In a robot arm's joint the motor sits in a round sleeve. This part closes the sleeve's open end, carries the rotor's rear bearing and holds the brake.

Datum: the sleeve's end face and axis, z pointing away from the motor.
- Sleeve: bore 81.4 mm, outside 93.6 mm. Four M3 threads in its end at radius 43.8 mm, at 45° and every 90° from there, take the studs of standoffs.
- Bearing 50 x 65 x 7 mm: its outer ring lies from z = −7 to 0, but the shaft may set it up to 0.6 mm further out.
- Brake: bears on z = 2, with three M3 screws on a 74 mm circle, the first at 0°. It holds 3 N m. Its hub, 56 mm across, starts at z = 2.
- An encoder carrier with a 96.66 mm bore reaches down to z = −0.5 and must run true to the bearing.
- 300 a year, in a dry, closed housing.

Sleeve, bearing and encoder carrier must share one axis, so this is a turned ring of 6061-T6 with spigot, bearing seat and rim cut in one chucking.

The spigot is 81.36 mm, 0.04 mm under the sleeve's bore. The bearing seat is 65.04 mm, so the outer ring can slide, and it runs 0.6 mm past the ring's nominal place to a lip with a 61 mm bore. The shaft sets the ring, which is then bonded; pressing it against a fixed shoulder would load the bearing with the stack's length error.

A 2 mm flange puts the brake at z = 2. Its 96.6 mm rim centres the carrier with 0.06 mm of play. The 8 mm wall between seat and spigot takes the brake's M3 threads through the full 9 mm; 3 N m is only 3 / 0.037 / 3 = 27 N a screw. Four 3.2 mm holes pass the standoffs' studs.

CAD program (OpenSCAD, mm):

```openscad
// Large end shield. The sleeve's end face, z = 0 in the brief, lies at z = 88 here; z points the same way.

$fn = 96;
eps = 0.01;

FIT = 0.04;  // play of a pilot or of a bonded seat
LEAD = 0.5;  // lead-in chamfers
// the rear bearing's outer ring slides in its seat to where the shaft sets it, and is bonded there
BEARING_W = 7;
SHIELD_T = 2;
END_FLOAT = 0.6;

sleeve = 93.6;
motor_od = 85;
motor_rim = 2.2;
bearing_od = 65;
bearing_z = 81;
brake_pcd = 74;
brake_m = 3;
brake_n = 3;
post_r = 43.8;
post_m = 3;
post_n = 4;

// the stack along a joint's axis
sleeve_end = bearing_z + BEARING_W;
sleeve_mouth = motor_od - 2 * motor_rim + 0.8;
shield_top = sleeve_end + SHIELD_T;
shield_rim = sleeve + 3;
post_angle = 180 / post_n;

// The (r, z) outline of the shield
module shield_profile() {
    seat = (bearing_od + FIT) / 2;
    spigot = (sleeve_mouth - FIT) / 2;
    lip = bearing_od / 2 - 2;
    rim = shield_rim / 2;
    polygon([
        [seat + LEAD, bearing_z],
        [spigot - LEAD, bearing_z],
        [spigot, bearing_z + LEAD],
        [spigot, sleeve_end],
        [rim, sleeve_end],
        [rim, shield_top],
        [lip, shield_top],
        [lip, sleeve_end + END_FLOAT],
        [seat, sleeve_end + END_FLOAT],
        [seat, bearing_z + LEAD]
    ]);
}

module circle_of(pcd, count, start = 0) {
    for (k = [0 : count - 1])
        rotate([0, 0, start + k * 360 / count])
            translate([pcd / 2, 0, 0])
                children();
}

module shield_holes() {
    // clearance holes for the posts' screws
    circle_of(2 * post_r, post_n, post_angle)
        translate([0, 0, sleeve_end - 0.5])
            cylinder(d = post_m + 0.2, h = SHIELD_T + 0.5 + eps);

    // threads for the brake's screws, at their major diameter
    circle_of(brake_pcd, brake_n)
        translate([0, 0, bearing_z - eps])
            cylinder(d = brake_m, h = BEARING_W + SHIELD_T + 2 * eps);
}

difference() {
    rotate_extrude($fn = 360) shield_profile();
    shield_holes();
}
```
